This is the front housing of a small gearmotor. Datum: centre of its mounting face, shaft towards +Z, mm.

- **Mount:** three M3 x 6 screws through 2 mm sheet, on a 25 circle at 60, 180 and 300 degrees. A 10 x 2.5 boss at (0, 5.5) enters a 10.6 hole. Face 30 across at most.
- **Shaft bush:** 5 x 8 x 5 at (0, 5.5), front end at z = 0.9, up to 144 N radial.
- **Gear pins:** 2.01 thick, at (6.74, -1.89) and (1.17, -6.90), ending at z = -1.8, up to 133 N each. Gears need thrust faces at z = -6.
- **Gears:** 15.7 across on the shaft, z = -9.9 to -6.4; up to 10.7 across on the pins behind that.
- **Rear plate:** meets at z = -21.5. Its spigot is 28.37 x 2. Two M2-tapped posts, 3.4 thick, reach z = -18 at ±(11.04, 5.87).

Greased inside, used indoors. 4,000 a year.

The case has to hold a bush and two pins true to a spigot, inside 30 mm. At 4,000 a year I die cast it in zinc, which forms the columns and bosses, and machine only the holes and what locates. Register, bush seat and pin sockets are cut in one set-up.

The cup has 0.5 degrees of draft outside and 1.2 inside. Its wall leaves 0.33 mm round the largest gear. The 28.4 mm register leaves 0.8 mm of wall, or 0.5 at its lead-in. The front wall is 4 mm thick, and a 1.6 mm lip stops the bush.

The M3 holes are tapped 4.65 deep and blind, so a 6 mm screw through 2 mm sheet gets 4 mm of thread and cannot touch a gear. Bosses behind them end 0.3 mm short of the output gear. The pin sockets run 4.8 mm deep, past the pins' ends.

Two columns guide M2 x 20 screws to the plate's posts, with the heads sunk in pockets below the mounting face. Three spare M2.5 holes are also tapped.

The model, in CadQuery:

```python
"""Gear case."""

import math
import cadquery as cq

CASE_D, GEARBOX_L, CASE_EDGE_R = 30, 23, 0.3
PLATE_FLANGE_T = 1.5
CASE_L = GEARBOX_L - PLATE_FLANGE_T
CASE_BORE, CASE_FRONT_T, CASE_FILLET = 28, 4, 0.4
OUTSIDE_DRAFT, INSIDE_DRAFT = 0.5, 1.2
SHAFT_OFFSET = 5.5
OUTPUT = (0, SHAFT_OFFSET)
NECK_D, NECK_H, NECK_HOLE, NECK_LIP = 10, 2.5, 6, 1.6
RECESS_D, RECESS_LAND_D, RECESS_DEPTH = 19, 13, 0.4
HOLE_CIRCLE = 25
MOUNT_ANGLES, MOUNT_THREAD = (60, 180, 300), 3  # M3, 4.65 deep
MOUNT_DEPTHS = (4.65, 5.4)  # of tap and drill; the holes are blind, so that no screw reaches a gear
SPARE_ANGLES, SPARE_THREAD = (0, 150, 330), 2.5
SPARE_DEPTHS = (5, 5.8)  # tap and drill run out behind the front wall, clear of the gears
THREAD_CHAMFER = 0.2
INNER_Z = -6  # face of the pins' bosses behind the front wall
MOUNT_BOSS_W, MOUNT_BOSS_Z = 4.6, -6.1
REGISTER_D, REGISTER_DEPTH = 28.4, 2.2  # H7, bored in one set-up with the bush seat
CASE_SCREW_ANGLES = (28, 208)
POCKET_W, POCKET_DEPTH = 5.2, 2.3
COLUMN_W, COLUMN_HOLE, COLUMN_Z = 5, 2.2, -18
PIN_SOCKET_D, PIN_SOCKET_DEPTH = 2.05, 4.8
CAST_PLAY = 0.2  # round the posts, which locate nothing
POST_D, POST_DRAFT = 3.4, 1  # tapped posts under the case's columns
PIN_BOSS_D = 4.6
BOSS_TAPER = 2
MOTOR_PINION = (0.4, 10, 0.3)
FIRST_WHEEL = (0.4, 25, -0.3)
PINION = (0.5, 10, 0.3)
MIDDLE_WHEEL = (0.5, 20, -0.3)
OUTPUT_GEAR = (0.5, 30, -0.3)
LEAD_IN = 0.3
FRONT_BUSH = (5, 8, 5)


def polar(radius, angle, centre=(0, 0)):
    return (centre[0] + radius * math.cos(math.radians(angle)), centre[1] + radius * math.sin(math.radians(angle)))


def on_circle(diameter, angles):
    return [polar(diameter / 2, angle) for angle in angles]


def slope(height, angle):
    return height * math.tan(math.radians(angle))


def bearing(start, end):
    return math.degrees(math.atan2(end[1] - start[1], end[0] - start[0]))


def centre_distance(pinion, wheel):
    return pinion[0] * (pinion[1] + wheel[1]) / 2


def pin_place(radius, neighbour, distance):
    """The point at this radius from the rotor that lies at a distance from its neighbour, clockwise of it."""
    other = math.hypot(*neighbour)
    between = math.degrees(math.acos((radius**2 + other**2 - distance**2) / (2 * radius * other)))
    return polar(radius, bearing((0, 0), neighbour) - between)


PIN_RADIUS = centre_distance(MOTOR_PINION, FIRST_WHEEL)
PIN_A = pin_place(PIN_RADIUS, OUTPUT, centre_distance(PINION, OUTPUT_GEAR))
PIN_B = pin_place(PIN_RADIUS, PIN_A, centre_distance(PINION, MIDDLE_WHEEL))
CASE_SCREWS = on_circle(HOLE_CIRCLE, CASE_SCREW_ANGLES)
TAP_DRILLS = {2: 1.6, 2.5: 2.05, 3: 2.5, 4: 3.3}


def half_section(*corners):
    """A section to revolve about Z, from corners (radius, z) or (radius, z, fillet)."""
    points = [corner[:2] for corner in corners]
    section = cq.Sketch().polygon(points + points[:1])
    for corner in corners:
        if len(corner) == 3:
            nearest = cq.selectors.NearestToPointSelector((*corner[:2], 0))
            section = section.reset().vertices(nearest).fillet(corner[2])
    return section.reset()


def turned(section, place=(0, 0)):
    """A half section revolved about the vertical through a place."""
    return cq.Workplane("XZ", origin=(*place, 0)).placeSketch(section).revolve(360, (0, 0, 0), (0, 1, 0))


def rods(places, z, diameter, height, taper=None):
    """Round rods or cones that start at height z; a negative height runs down."""
    return cq.Workplane("XY", origin=(0, 0, z)).pushPoints(places).circle(diameter / 2).extrude(height, taper=taper)


def slots(z, width, angles, height, taper):
    """Drafted radial slots, each with its inner end round a hole of the hole circle."""
    return (
        cq.Workplane("XY", origin=(0, 0, z))
        .polarArray(HOLE_CIRCLE / 2 + width / 2, angles[0], 360, len(angles))
        .slot2D(2 * width, width)
        .extrude(height, taper=taper)
    )


def screw_posts(diameter):
    """The plate's two posts, or the room for them in the case's wall."""
    return rods(CASE_SCREWS, -CASE_L, diameter, COLUMN_Z + CASE_L, POST_DRAFT)


def round_boss(place, diameter, wall, face, edge=None):
    """A drafted boss from the height of a wall to that of its face, blended into the wall; edge: a radius round the face."""
    r, height = diameter / 2, face - wall
    foot, root, rim = r + 2 * CASE_FILLET, wall - math.copysign(CASE_FILLET, height), (r - slope(abs(height), BOSS_TAPER), face)
    section = half_section(
        (0, root), (foot, root), (foot, wall), (r, wall, CASE_FILLET), (*rim, edge) if edge else rim, (0, face))
    return turned(section, place)


def gear_case_casting():
    """The cup as it leaves the die, before any hole."""
    outside, inside = CASE_D / 2, CASE_BORE / 2
    cup = turned(half_section(
        (0, 0), (outside - slope(CASE_L, OUTSIDE_DRAFT), 0, CASE_EDGE_R), (outside, -CASE_L), (inside, -CASE_L),
        (inside - slope(CASE_L - CASE_FRONT_T, INSIDE_DRAFT), -CASE_FRONT_T, CASE_FILLET), (0, -CASE_FRONT_T)))
    room = cq.Workplane("XY").circle(inside + 0.6).extrude(-CASE_L)
    # columns round the two long screws
    columns = slots(-CASE_FRONT_T, COLUMN_W, CASE_SCREW_ANGLES, COLUMN_Z + CASE_FRONT_T, INSIDE_DRAFT)
    cup = cup.union(columns.intersect(room))
    # bosses behind the mounting holes and for the pins
    bosses = slots(-CASE_FRONT_T, MOUNT_BOSS_W, MOUNT_ANGLES, MOUNT_BOSS_Z + CASE_FRONT_T, 2 * BOSS_TAPER)
    cup = cup.union(bosses.intersect(room))
    for place in (PIN_A, PIN_B):
        cup = cup.union(round_boss(place, PIN_BOSS_D, -CASE_FRONT_T, INNER_Z))
    cup = cup.cut(screw_posts(POST_D + CAST_PLAY))
    # crescent recess, boss and screw pockets in the face
    land = rods([OUTPUT], 0, RECESS_LAND_D, -RECESS_DEPTH)
    cup = cup.cut(rods([(0, 0)], 0, RECESS_D, -RECESS_DEPTH).cut(land))
    cup = cup.union(round_boss(OUTPUT, NECK_D, 0, NECK_H, CASE_EDGE_R))
    cup = cup.cut(slots(0, POCKET_W, CASE_SCREW_ANGLES, -POCKET_DEPTH, 2 * BOSS_TAPER))

    def on_floor(edge):
        middle = edge.positionAt(0.5)
        return abs(middle.z + POCKET_DEPTH) < 0.1 and math.hypot(middle.x, middle.y) < inside + 0.5

    return cup.edges().filter(on_floor).fillet(CASE_EDGE_R)


casting = gear_case_casting()
seat, lip = FRONT_BUSH[1], NECK_H - NECK_LIP
case = (
    casting
    .cut(rods([OUTPUT], 0, NECK_HOLE, NECK_H))
    .cut(rods([OUTPUT], lip, seat, -(lip + CASE_FRONT_T)))
    .cut(rods([OUTPUT], -CASE_FRONT_T, seat + 2 * LEAD_IN, LEAD_IN, 45))
    .cut(rods([(0, 0)], -CASE_L, REGISTER_D, REGISTER_DEPTH))
    .cut(rods([(0, 0)], -CASE_L, REGISTER_D + 2 * LEAD_IN, LEAD_IN, 45))
    .cut(rods([PIN_A, PIN_B], INNER_Z, PIN_SOCKET_D, PIN_SOCKET_DEPTH))
    .cut(rods([PIN_A, PIN_B], INNER_Z, PIN_SOCKET_D + 2 * LEAD_IN, LEAD_IN, 45))
    .cut(rods(CASE_SCREWS, 0, COLUMN_HOLE, COLUMN_Z))
)
for thread, angles, (tapped, drilled) in ((MOUNT_THREAD, MOUNT_ANGLES, MOUNT_DEPTHS), (SPARE_THREAD, SPARE_ANGLES, SPARE_DEPTHS)):
    places = on_circle(HOLE_CIRCLE, angles)
    case = (
        case
        .cut(rods(places, 0, thread, -tapped))
        .cut(rods(places, 0, TAP_DRILLS[thread], -drilled))
        .cut(rods(places, 0, thread + 2 * THREAD_CHAMFER, -THREAD_CHAMFER, 45))
    )

result = case
```
